Please design the housing of the valve that drains a freeze dryer's cold pot and lets air back in.

Distances are from the left panel's outer face, outward positive. The panel is 1.2 mm thick, with a hole 14.4 mm wide and 16.4 mm high. Behind it go a 3 mm washer and an M16 x 1.5 nut 8 mm thick, then a vacuum hose of 9 mm bore from the pot.

A 304 stem with a greased M10 x 1 thread, 8.4 mm across below it, presses a 7 mm rubber disc on your seat at +11 and opens by 5 mm. Its O-ring, 1.5 mm thick in a 6 mm groove, is at +20 when shut. Its 46 mm knob starts at +39. Closing takes 1 N m at most.

Water leaves through a separate 304 tail, 7 mm across with a 5 mm bore, pointing rearward and 25° down. Shut, the valve holds 10 Pa. 300 a year.

Water and vacuum meet in this part, so it is 304 steel, turned on one axis; then the flats are milled and the outlet drilled. The stem's thread is 304 too, and the pair would gall if it ran dry, so it must be kept greased.

A 5 mm bore leads from the hose to the flat seat. Beyond it the chamber is 8.5 mm wide, which squeezes the O-ring by 17%. It runs smooth to +25.5, so the ring still seals at +25 with the valve open. The outlet, centred at +15, lies between seat and O-ring, so water doesn't reach the thread while the valve is opened by 5 mm or less. Nothing in the body stops the stem there: one turn more takes the ring out of the smooth bore, and after 9 turns the stem comes out. Open it by five turns and no more.

Two flats, 14 mm apart, key the body in the panel, so that closing the knob can't turn it. A 50 mm flange spreads the nut's pull over the thin sheet. The outside thread starts at -4, just before the nut, with a relief in front of it for the tool.

The hose tail is 10 mm across, 1 mm wider than the hose, with an 11 mm barb. The outlet's socket is 7.1 mm wide, so the tail can be silver soldered in.

The model, in build123d:

```python
"""Valve body."""

from build123d import *

DRAIN_D = 10
ROSE_T = 3
VALVE_FLANGE = 50
HUB_D = 17
HUB_L = 11
NECK_L = 27
NECK_D = 14
SEAT_Z, SEAT_BORE, CHAMBER_D, CHAMBER_END = 11, 5, 8.5, 25.5
STEM_THREAD = (10, 1)
STEM_TAP = 10
BODY_THREAD, BODY_THREAD_L, BODY_L, BODY_FLATS, BODY_COLLAR = (16, 1.5), 14, 36, 14, 1.5  # the flats key it in the panel
OUTLET_Z = 15
SPOUT_ANGLE = 205
SPOUT_SEAT = 4.8
SPOUT_D = 7
UNDER = (Align.CENTER, Align.CENTER, Align.MAX)
CUT = Mode.SUBTRACT


def turned(profile):
    """A round piece from its (r, z) outline."""
    with BuildPart() as piece:
        with BuildSketch(Plane.XZ):
            Polygon(*profile, align=None)
        revolve(axis=Axis.Z)
    return piece.part


def radial(angle, r, z):
    """A place about the z axis whose own z points outward."""
    return Rot(0, 0, angle) * Pos(r, 0, z) * Rot(0, 90, 0)


def barb(d, tip, root):
    """Outline of a hose tail from its root to its tip; the hose is 1 narrower than it."""
    return [(d / 2, root), (d / 2, tip + 5), (d / 2 + 0.5, tip + 5), (d / 2 + 0.5, tip + 4), (d / 2 - 0.5, tip)]


HUB_END, CORE_R = NECK_L + HUB_L, (STEM_THREAD[0] - STEM_THREAD[1]) / 2
BODY_FRONT = [(HUB_D / 2, HUB_END), (HUB_D / 2, NECK_L), (NECK_D / 2, NECK_L), (NECK_D / 2, ROSE_T),
              (VALVE_FLANGE / 2 - 0.5, ROSE_T), (VALVE_FLANGE / 2, ROSE_T - 0.5), (VALVE_FLANGE / 2, 0)]
BODY_RELIEF = (BODY_THREAD[0] / 2 - 1.1, -BODY_COLLAR - 2.5)  # radius, and where the thread starts
BODY_BACK = [(BODY_THREAD[0] / 2, 1 - BODY_THREAD_L), (BODY_THREAD[0] / 2 - 1, -BODY_THREAD_L), *barb(DRAIN_D, -BODY_L, -BODY_THREAD_L)]
BODY_CHAMBER = [(CORE_R, CHAMBER_END + 0.7), (CHAMBER_D / 2, CHAMBER_END), (CHAMBER_D / 2, SEAT_Z)]
SPOUT, SPOUT_SOCKET = radial(SPOUT_ANGLE, SPOUT_SEAT, OUTLET_Z), SPOUT_D + 0.1

(relief, start), outer, inner = BODY_RELIEF, BODY_THREAD[0] / 2, STEM_THREAD[0] / 2
with BuildPart() as body:
    add(turned([*BODY_FRONT, (outer, 0), (outer, -BODY_COLLAR), (relief, -BODY_COLLAR), (relief, start), (outer, start), *BODY_BACK,
                (SEAT_BORE / 2, -BODY_L), (SEAT_BORE / 2, SEAT_Z), *BODY_CHAMBER[::-1], (CORE_R, HUB_END - STEM_TAP), (inner, HUB_END - STEM_TAP), (inner, HUB_END)]))
    with GridLocations(BODY_FLATS + 4, 0, 2, 1):
        Box(4, BODY_THREAD[0], BODY_THREAD_L, align=UNDER, mode=CUT)
    with Locations(SPOUT):
        Cylinder(SEAT_BORE / 2, 2 * SPOUT_SEAT, mode=CUT)
        add(turned([(0, -0.3 * SPOUT_SOCKET), (SPOUT_SOCKET / 2, 0), (SPOUT_SOCKET / 2, NECK_D), (0, NECK_D)]), mode=CUT)

result = body.part
```
